A stick-slip drive needs its metal frame. It holds a piezo stack, 2 × 2 × 3 mm with a 0.5 mm steel cap, lying along x at z 1.2. The stack must be kept under 90 N by an M1.6 set screw that is turned from the −x end, and must move a ceramic pad along x by about 2 µm, at up to 18.5 kHz.

Datum: the base's centre, z from the plate's seat. The pad is 1.5 mm in diameter and 0.9 mm high, at (−2.2, 0), top at z 3.0. It presses up with 30 N and has to follow wear. That force comes from a leaf spring, screwed with M1.6 at (1.9, −2.7), z 2.1, and lifted with 10.6 N at x 12.1. Two M1.6 screws from below hold the plate at (−12.1, ±2.4).

Room: x from −13.9, |y| below 4.6, z up to 2.6; beyond x 1.75 only y below −0.55 is free. From x −10.7 to 3.65 the base's floor lies 0.3 mm below the seat. Dry air, 150 a year.

The whole frame is cut from one plate, 2.4 mm thick, so it has no joint to work loose at 18.5 kHz.

- **Tilt:** a hinge 0.3 mm thick and 1.4 mm long joins the foot to the lever. It lets the pad rise and follow wear, but is stiff along x.
- **Stroke:** the pad block hangs on four leaves, each 0.3 mm thick, that bend along x only.
- **Preload:** the set screw sits in an abutment on the lever. The 90 N, or 22 MPa on the stack, therefore closes within the lever and never loads the hinge.
- **Seats:** a recess 0.2 mm deep in the block centres the stack, and a lip above sets its height. A slot through the foot lets the key reach the screw.

I estimate close to 600 MPa in the leaves, so the plate is 420 stainless steel, milled and then hardened and tempered to 34 HRC. A mill leaves round inside corners; here they also ease the stress at the leaf roots.

CAD program (CadQuery, mm):

```python
"""Drive plate. Foot, tilting hinge, abutment, stack window, pad block on four leaves, and the tail for the friction spring."""

import cadquery as cq

M16 = (1.6, 0.35, 1.7)
small_r = 0.65
pocket_r = 1.25
glue_gap = 0.05
drive_thickness = 2.4
drive_width = 8.8
drive_foot = 2.8
drive_screw_y = 2.4
drive_hinge = (1.4, 0.3)  # length and thickness
drive_bar = 1
stack_room = 2.4  # to each side of the stack's axis, where the bars widen toward the abutment
drive_abutment = 2.2
drive_leaf = 0.3
drive_slot = 1.35
drive_tail = (2.9, 0.3)  # length of the friction spring's seat, and its step below the top
pad_x = -2.2
pad_block = (2.6, 2.4)
pad = (1.5, 0.9, 0.02)  # diameter, height, crown
pad_seat = 0.3
stack = (3, 2, 2)
stack_cap = (0.5, 0.04)  # length and crown of its steel end piece, which takes the screw's tip at one point
stack_seat = 0.2  # depth of its seat in the pad block
stack_gap = 0.3  # between the cap and the abutment
key_way = 1.8  # width of the slot through the foot to the stack screw
spring = (3.4, 1, 0.46)  # width at the root and at the tip, and thickness
block_x = (pad_x - pad_block[0] / 2, pad_x + pad_block[0] / 2)
stack_x = block_x[0] + stack_seat
cap_x = stack_x - stack[0] - stack_cap[0]
abutment_x = cap_x - stack_gap - drive_abutment
foot_x = abutment_x - drive_hinge[0]
drive_start = foot_x - drive_foot
drive_screw_x = foot_x - drive_foot / 2
tail_x = block_x[1] + drive_slot
drive_end = tail_x + drive_bar
spring_at = (tail_x + drive_tail[0] / 2, (spring[0] - drive_width) / 2)
SIDES = (1, -1)
drive_screws = [(drive_screw_x, s * drive_screw_y) for s in SIDES]


def span(x0, x1, y0, y1, radius=0, height=drive_thickness):
    """A block between four edges, standing on the XY plane."""
    block = cq.Workplane("XY").box(abs(x1 - x0), abs(y1 - y0), height, centered=(True, True, False))
    if radius:
        block = block.edges("|Z").fillet(radius)
    return block.translate(((x0 + x1) / 2, (y0 + y1) / 2, 0))


inner = drive_width / 2 - drive_bar
seat = (stack[1] + glue_gap) / 2 + small_r
tail_y = spring_at[1] + spring[0] / 2
under_hinge = drive_thickness - drive_hinge[1]

plate = (
    span(drive_start, drive_end, -drive_width / 2, drive_width / 2, pocket_r)
    .union(span(pad_x, tail_x + drive_tail[0], -drive_width / 2, tail_y, small_r))
    .edges("|Z")
    .edges(cq.selectors.NearestToPointSelector((drive_end, tail_y, drive_thickness / 2)))
    .fillet(small_r)
    .cut(span(cap_x - stack_gap, block_x[0], -stack_room, stack_room, small_r))
)
for x in (block_x[0] - drive_slot, block_x[1]):
    plate = plate.cut(span(x, x + drive_slot, -inner, inner, small_r))
for s in SIDES:
    plate = plate.cut(
        span(block_x[0] + drive_leaf, block_x[1] - drive_leaf, s * pad_block[1] / 2, s * inner, small_r)
    )

# The stack's seat centres it between its round corners, and ends in a lip that sets its height
plate = plate.cut(span(cap_x, stack_x, -seat, seat, small_r, height=(drive_thickness + stack[2]) / 2))

plate = (
    plate.cut(span(foot_x, abutment_x, -drive_width, drive_width, height=under_hinge))
    .cut(span(drive_start, foot_x, -key_way / 2, key_way / 2, height=under_hinge))
    .cut(
        span(tail_x, tail_x + drive_tail[0], -drive_width, drive_width, height=drive_tail[1])
        .translate((0, 0, drive_thickness - drive_tail[1]))
    )
)

screw_holes = (
    cq.Workplane("XY")
    .pushPoints([*drive_screws, spring_at])
    .circle(M16[0] / 2)
    .extrude(drive_thickness)
)
stack_screw_hole = (
    cq.Workplane("YZ", origin=(abutment_x, 0, drive_thickness / 2))
    .circle(M16[0] / 2)
    .extrude(cap_x - abutment_x)
)
pad_hole = (
    cq.Workplane("XY", origin=(pad_x, 0, drive_thickness))
    .circle((pad[0] + glue_gap) / 2)
    .extrude(-pad_seat)
)

result = plate.cut(screw_holes).cut(stack_screw_hole).cut(pad_hole)
```
